- An inspection window looks into an 11 kV transformer bay. If its plastic pane is broken, something must still keep people out.
- The guard also backs the pane when it is struck with 20 J.
- Datum: window centre, on the inner face of the 2 mm steel wall.
- Opening: 520 wide × 270 high. Its rubber frame covers 536 × 286 and stands 4 mm inward.
- Cables pass 37 mm inward from the wall.
- No gap may pass a 12.5 mm ball, the edges included.
- The coils must remain visible.
- The pane is changed from outside, so the guard may be permanent.
- Quantity: 120 a year.

The guard is a shallow channel of 2 mm DC01, 580 × 310 and 13 deep, whose two long flanges are welded to the wall. It needs no screws that could be undone.

Its back stands 11 mm off the wall. That clears the rubber by 7 mm and leaves the cables 24 mm. The channel's ends stay open, but an 11 mm gap still stops the ball.

Ninety slots of 96 × 11 with 3 mm bars leave about three quarters of the slotted field open to view. Short slots keep the thin bars from being spread apart, and five columns by eighteen rows cover nearly the whole pane. Against a blow they help little: the four uprights between the columns are also only 3 mm wide and 2 mm thick, and run 249 mm without support. Whether the bars take the 20 J blow has to be tested.

The model, in CadQuery:

```python
"""Window guard."""

import cadquery as cq

SKIN_T = 2
WINDOW_GUARD, GUARD_SLOT, GUARD_BAR = (580, 310, 13), (96, 11), 3


def trough(length, wide, deep, t):
    """A folded U along X, its back on the XY plane."""
    inside = (
        cq.Workplane("XY", origin=(0, 0, t))
        .box(length, wide - 2 * t, deep, centered=(True, True, False))
        .faces("<Z").edges("|X").fillet(t)
    )
    return (
        cq.Workplane("XY")
        .box(length, wide, deep, centered=(True, True, False))
        .faces("<Z").edges("|X").fillet(2 * t)
        .cut(inside)
    )


def make_window_guard():
    """Welded behind a wall window: it backs the pane against a blow, and keeps fingers out if the pane is gone.

    The origin is in line with the window's centre, 13 mm inward from the wall's inner face; x is level and z points to the wall.
    """
    (wide, high, deep), (long, slot) = WINDOW_GUARD, GUARD_SLOT
    slots = (
        cq.Workplane("XY")
        .rarray(long + GUARD_BAR, slot + GUARD_BAR, 5, 18)
        .rect(long, slot)
        .extrude(SKIN_T)
    )
    return trough(wide, high, deep, SKIN_T).cut(slots)


result = make_window_guard()
```
